A gas control box hangs on a cabinet's right wall. This part is its floor, front, slope and top; another part closes the back. Take x outward from the wall, y backward and z up from the lower front corner.

Base plate and cover follow one outline: 250 mm in y, 300 mm in z, with the upper front corner cut off by 125 mm at 45 degrees. The cover slides in from behind, its outer face at x = 78.7, and must be held along floor, front, slope and top without screws.

Two flow meters show at the front, over x = 14.5 to 65.5 and z = 32 to 139. On the slope, at x = 40, sit a switch (cut-out 28 x 11 mm), a regulator (30 mm thread) and a gauge (40 mm thread), at 19, 72 and 140 mm from its lower edge. Valves stand on the floor at (19, 151) and (53, 125), with M3 screws 10 mm before and behind. Mains is inside. 400 a year.

Four faces come from one strip of 1 mm stainless 304 with three bends, so the edges between them have no seams. The 45 degree slope is 177 mm long, which takes switch, regulator and gauge in one row, turned up toward the operator.

Along the open side every face has a 14 mm rim folded inward. The rims' inner faces are at x = 79, so the cover slides in behind them with 0.3 mm of play and can't be pulled off sideways. The rims are mitred with 0.4 mm gaps, because they meet at the corners once the strip is folded. They are bent first, while the strip is still open.

The front window is 54 x 116 mm, 1.5 mm clear of the meters at each side. The round holes are 0.5 mm larger than their threads, and four 3.4 mm holes in the floor take the valves' screws.

At 400 a year, laser and press brake need no tooling.

The model, in FreeCAD:

```python
"""Box band."""

import FreeCAD as App
import Part
from FreeCAD import Vector

SKIN = 1
BOX_W = 80
BOX_D = 250
BOX_H = 300
SLOPE = 125
BOX_RIM = 14
SWITCH_AT, REGULATOR_AT, GAUGE_AT = 19, 72, 140  # up the slope
SWITCH_CUT = (28, 11)
METER_XS = (27, 53)
VALVES = [(19, 151, SKIN), (METER_XS[1], 125, SKIN)]
VALVE_SCREWS = (-10, 10)
X_AXIS = Vector(1, 0, 0)


def folded(corners, t, length):
    """A bent strip, extruded by the vector length. The sheet lies left of the corners; inside radii are t."""
    normals = [length.cross(b - a).normalize() for a, b in zip(corners, corners[1:])]
    edges = [Part.LineSegment(p, p + n * t).toShape() for p, n in ((corners[0], normals[0]), (corners[-1], normals[-1]))]
    for r in (2 * t, t):  # outer side, inner side
        start = corners[0] + normals[0] * (2 * t - r)
        for p, m, n in zip(corners[1:-1], normals, normals[1:]):
            centre = p + (m + n) * (2 * t / (1 + m.dot(n)))
            bend_start, bend_end = centre - m * r, centre - n * r
            middle = centre - (m + n).normalize() * r
            edges.append(Part.LineSegment(start, bend_start).toShape())
            edges.append(Part.Arc(bend_start, middle, bend_end).toShape())
            start = bend_end
        edges.append(Part.LineSegment(start, corners[-1] + normals[-1] * (2 * t - r)).toShape())
    section = Part.Face(Part.Wire(Part.sortEdges(edges)[0]))
    return section.extrude(length)


def box(x, y, z, place):
    """A box centred on the placement."""
    return Part.makeBox(x, y, z, Vector(-x / 2, -y / 2, -z / 2)).transformed(place.toMatrix())


def holes(d, *places, depth=12):
    cylinder = Part.makeCylinder(d / 2, depth, Vector(0, 0, -depth / 2))
    return [cylinder.transformed(place.toMatrix()) for place in places]


BOX_OUTLINE = [(BOX_D, BOX_H), (SLOPE, BOX_H), (0, BOX_H - SLOPE), (0, 0), (BOX_D, 0)]


def on_slope(s):
    slope = App.Placement(Vector(BOX_W / 2, 0, BOX_H - SLOPE), App.Rotation(X_AXIS, 45))
    return slope * App.Placement(Vector(0, s, 0), App.Rotation())


corners = [Vector(BOX_W, y, z) for y, z in BOX_OUTLINE]
band = folded([Vector(0, y, z) for y, z in BOX_OUTLINE], SKIN, Vector(BOX_W - 3, 0, 0))

rims = []
for a, b in zip(corners, corners[1:]):  # rims that keep the cover in
    along = (b - a).normalize()
    inward = X_AXIS.cross(along)
    start = a if a == corners[0] else a + along * 2.5
    end = b if b == corners[-1] else b - along * 2.5
    rims.append(folded([end - X_AXIS * 3, end, end + inward * BOX_RIM], SKIN, start - end))
band = band.multiFuse(rims).removeSplitter()

cuts = []
for c, turn in zip(corners[1:], (-67.5, -22.5, 45)):  # mitres
    cuts.append(box(3 * SKIN, 4 * BOX_RIM, 0.4, App.Placement(c, App.Rotation(X_AXIS, turn))))
cuts.append(box(54, 4 * SKIN, 116, App.Placement(Vector(BOX_W / 2, 0, 85), App.Rotation())))
cuts.append(box(*SWITCH_CUT, 4 * SKIN, on_slope(SWITCH_AT)))
cuts += holes(30.5, on_slope(REGULATOR_AT))
cuts += holes(40.5, on_slope(GAUGE_AT))
cuts += holes(3.4, *[App.Placement(Vector(*at) + Vector(0, y, 0), App.Rotation()) for at in VALVES for y in VALVE_SCREWS])

result = band.cut(cuts).removeSplitter()
Part.show(result)
```
